Gas leaves a turbo pump through a port in its aluminium body, and a hose takes it on to the backing pump. Design the fitting between port and hose.

- Body: a flat face 31 mm wide, 43 mm from the pump's axis. In it is an M16 x 1 thread, 8.5 mm deep, with an O-ring recess round it, 21.2 mm across and 1.5 mm deep, for a 17 x 2 mm ring.
- Gas reaches it through an 8 mm hole.
- Hose end: standard KF16 with centring ring and clamp (rim 30 x 3 mm, recess 17.2 mm, back at 15°). Its face is 58.5 mm from the pump's axis.
- Users take the hose off and refit it; the fitting is tightened once, by spanner.
- Vacuum pull of the hose: 0.1 MPa x 232 mm² = 23 N.
- No oil or loose coating in the gas path.
- 500 a year.

The two interfaces leave 58.5 - 43 = 15.5 mm from the body to the KF face, so collar, clamp room and flange must share that length.

The collar is 4 mm thick and 26 mm across, which fits the 31 mm flat. Two spanner flats, 24 mm apart, still leave 1.4 mm of metal beyond the O-ring recess, so the collar seats on the body and the recess sets the squeeze. Above it, 7 mm of plain 20 mm neck gives the clamp room behind the flange's 15° back.

The bore is 10 mm right through. That is wider than the 8 mm hole before it, so the fitting isn't the narrowest place. At the relief behind the thread, 14.4 mm across, the wall is still 2.2 mm, ample for a 23 N pull.

Everything is round except the flats, so it is turned from 304L bar. Bare, cleaned stainless has no coating to shed, and the rim stands repeated clamping.

The model, in build123d:

```python
"""Outlet nipple. z = 0 is the body's flat face, 43 mm from the pump's axis; z points outward, to the hose."""

from math import radians, tan
from build123d import *

CUT = Mode.SUBTRACT
KF = {16: (30, 17.2), 25: (40, 26.2), 50: (75, 52.2)}  # ISO 2861: rim, recess
KF_RIM = 3
KF_RECESS = 2.5
KF_TAPER = tan(radians(15))
STUB = 7
KF16_NIPPLE = (16, 16, 20, 10)
FLAT = 43
OUTLET_REACH = 58.5


def rod(d, z0, z1, mode=Mode.ADD):
    with Locations((0, 0, (z0 + z1) / 2)):
        Cylinder(d / 2, abs(z1 - z0), mode=mode)


def bore(d, z0, z1):
    rod(d, z0, z1, CUT)


def slab(dx, dy, z0, z1, x=0, y=0, mode=Mode.ADD):
    with Locations((x, y, (z0 + z1) / 2)):
        Box(dx, dy, abs(z1 - z0), mode=mode)


def hexagon(flats, z0, z1, mode=Mode.ADD):
    with BuildSketch(Plane.XY.offset(z0)) as section:
        RegularPolygon(flats / 2, 6, major_radius=False)
    extrude(section.sketch, z1 - z0, mode=mode)


def turned(*points, mode=Mode.ADD):
    """Revolves a half section given as (diameter, z)."""
    with BuildSketch(Plane.XZ) as half:
        Polygon(*[(d / 2, z) for d, z in points], align=None)
    revolve(half.sketch, Axis.Z, mode=mode)


def kf_flange(size, tube, inside, length):
    """KF flange on a tube that starts at z = 0; its face looks up."""
    rim, recess = KF[size]
    back = length - KF_RIM
    turned((inside, 0), (tube, 0), (tube, back - (rim - tube) / 2 * KF_TAPER), (rim, back), (rim, length),
           (recess, length), (recess, length - KF_RECESS), (inside, length - KF_RECESS))


def threaded_stub(d):
    turned((0, 0), (d - 1.6, 0), (d - 1.6, -2), (d, -2), (d, 0.7 - STUB), (d - 1.4, -STUB), (0, -STUB))


def nipple(size, thread, tube, inside, length, key=None):
    """KF fitting that screws into a port, by two spanner flats on its collar or by a hexagon key in its bore."""
    with BuildPart() as fitting:
        rod(thread + 10, 0, 4)
        if not key:
            slab(thread + 10, thread + 8, 0, 4, mode=Mode.INTERSECT)
        threaded_stub(thread)
        kf_flange(size, tube, inside, length)
        bore(inside, -STUB, length)
        if key:
            hexagon(key, -STUB, length, CUT)
    return fitting.part


result = nipple(*KF16_NIPPLE, OUTLET_REACH - FLAT)
```
